Needed: 4,000 five-inch propellers a year, turning anticlockwise seen from above, for a hard-flown quadcopter. Each must lift 12 N at 30,000 rpm from 0.135 N m, and survive bursts to 35,700 rpm with 17 N and 0.19 N m. It sits on a 12 mm grooved aluminium seat round a 5 mm shaft that stands 13.5 mm above the seat, and a 6 mm high M5 lock nut with a nylon ring and an 11.5 mm flange clamps it at 1 N m; the deck's edge passes 67.7 mm from the axis, and the shop cannot fill polycarbonate thinner than 1 mm.

A thin trailing edge saves power, and polycarbonate would hold it at 1 mm here. Glass-filled nylon, PA6-GF30, is moulded with a rounded 0.6 mm edge and a 1 mm tip.

Three blades reach 63.4 mm, which leaves about 4 mm to the deck. At 35,700 rpm a 1 g blade centred at 29 mm pulls 0.001 × 0.029 × 3,740² ≈ 406 N. The blade therefore thickens from 1.3 mm at 26 mm radius to 2.5 mm near the hub, with 1 mm fillets where they meet. Some 17 mm² then carries the pull at about 24 MPa.

The hub is solid, 12.2 mm across and 6.2 mm high, so the shaft still stands 1.3 mm through the nut. A nut torque of 1 N m, part of it lost to friction under the wide flange, gives at most some 870 N, or about 10 MPa on the hub. The nut's nylon ring takes perhaps 0.3 N m of the torque first, which leaves about 610 N. With a friction of 0.15 at 4.5 mm radius that holds 0.41 N m, still twice the motor's burst torque.

The hub has 1° of draft and a 5.1 mm bore. Each blade root carries a small round pip.

The part in CadQuery (millimetres):

```python
"""Propeller. Turns anticlockwise, seen from above. The hub is solid: it takes the blades' pull, and 1 N m on the nut presses it with only 10 MPa."""

import math
import cadquery as cq

SIDES = (1, -1)
BLADES, HUB_D, HUB_H, HUB_BORE, DRAFT = 3, 12.2, 6.2, 5.1, 1
CAMBER, TIP_R, ROOT_R = 0.03, 1.6, 1
PIP_AT, PIP_R = (9.5, 1.5, 4), 1.1  # the round pip on each blade's root: the centre and radius of its sphere
EDGE_T, TIP_T = 0.6, 1
BLADE = [(3, -3.4, 2.3, 3.4, 3.5, 3.2, 1.8), (8, -4.2, 1.7, 4.2, 4.1, 2.5, 1.1), (13, -5.6, 1.1, 5.4, 4.7, 1.8, EDGE_T), (19, -7, 0.7, 6.6, 5.2, 1.5, EDGE_T),
         (26, -7.3, 0.7, 7, 5.4, 1.3, EDGE_T), (34, -6.8, 0.9, 6.8, 5.4, 1.15, EDGE_T), (42, -5.9, 1.6, 6.1, 5.4, 1.1, EDGE_T), (50, -4.8, 2.6, 5.1, 5.3, 1.05, EDGE_T),
         (57, -3.7, 3.4, 3.9, 5.2, TIP_T, EDGE_T), (63.5, -2.4, 4.1, 2.4, 5.1, TIP_T, EDGE_T)]
FOIL = [(0.03, 0.5, 0), (0.13, 0.88, 0), (0.33, 1, 0), (0.58, 0.97, 0.03), (0.8, 0.75, 0.25), (0.93, 0.33, 0.67), (0.983, 0, 0.75)]


def mean_line(u, y0, z0, y1, z1):
    """The point of a blade's cambered mean line at the share u of its chord, from the leading edge (y1, z1) to the trailing edge (y0, z0)."""
    return y1 + (y0 - y1) * u, z1 + (z0 - z1) * u + 4 * CAMBER * (y1 - y0) * u * (1 - u)


def aerofoil(radius, y0, z0, y1, z1, thick, edge):
    """A blade's section: a round nose, thickest at a third of the chord, tapering to the trailing edge."""
    back, face = ([(y, z + way * (full * thick + thin * edge) / 2) for u, full, thin in FOIL for y, z in [mean_line(u, y0, z0, y1, z1)]] for way in SIDES)
    points = [*face[3:], (y0, z0), *back[::-1], (y1, z1), *face[:3]]
    foil = cq.Workplane("YZ", origin=(radius, 0, 0))
    return foil.spline(points, periodic=True, parameters=list(range(len(points) + 1)), makeWire=True).val()


tip, half = BLADE[-1][0], BLADE[-1][3]
outline = (
    cq.Workplane("XY")
    .polyline([(tip - 4, -half - 1.4), (tip - 0.1, -half + 0.2), (tip - 0.1, half - 0.2), (tip - 4, half + 1.4)])
    .close()
    .extrude(HUB_H)
    .edges("|Z and >X")
    .fillet(TIP_R)
)
trim = cq.Workplane("XY", origin=(tip, 0, 0)).box(6, 4 * half, HUB_H, centered=(True, True, False)).cut(outline)
blade = (
    cq.Workplane(obj=cq.Solid.makeLoft([aerofoil(*row) for row in BLADE]))
    .cut(trim)
    .union(cq.Workplane("XY", origin=PIP_AT).sphere(PIP_R))
)

hub = cq.Solid.makeCone(HUB_D / 2, HUB_D / 2 - HUB_H * math.tan(math.radians(DRAFT)), HUB_H)
propeller = cq.Workplane(obj=hub).rotate((0, 0, 0), (0, 0, 1), 180 / BLADES)
for i in range(BLADES):
    propeller = propeller.union(blade.rotate((0, 0, 0), (0, 0, 1), i * 360 / BLADES))

# the blades' roots: the only edges that lie wholly on the hub's side, clear of its ends
reach = HUB_D / 2 + 0.5
roots = cq.selectors.BoxSelector((-reach, -reach, 0.1), (reach, reach, HUB_H - 0.1), boundingbox=True)
propeller = propeller.edges(roots).fillet(ROOT_R)

result = propeller.cut(cq.Workplane("XY").circle(HUB_BORE / 2).extrude(HUB_H))
```
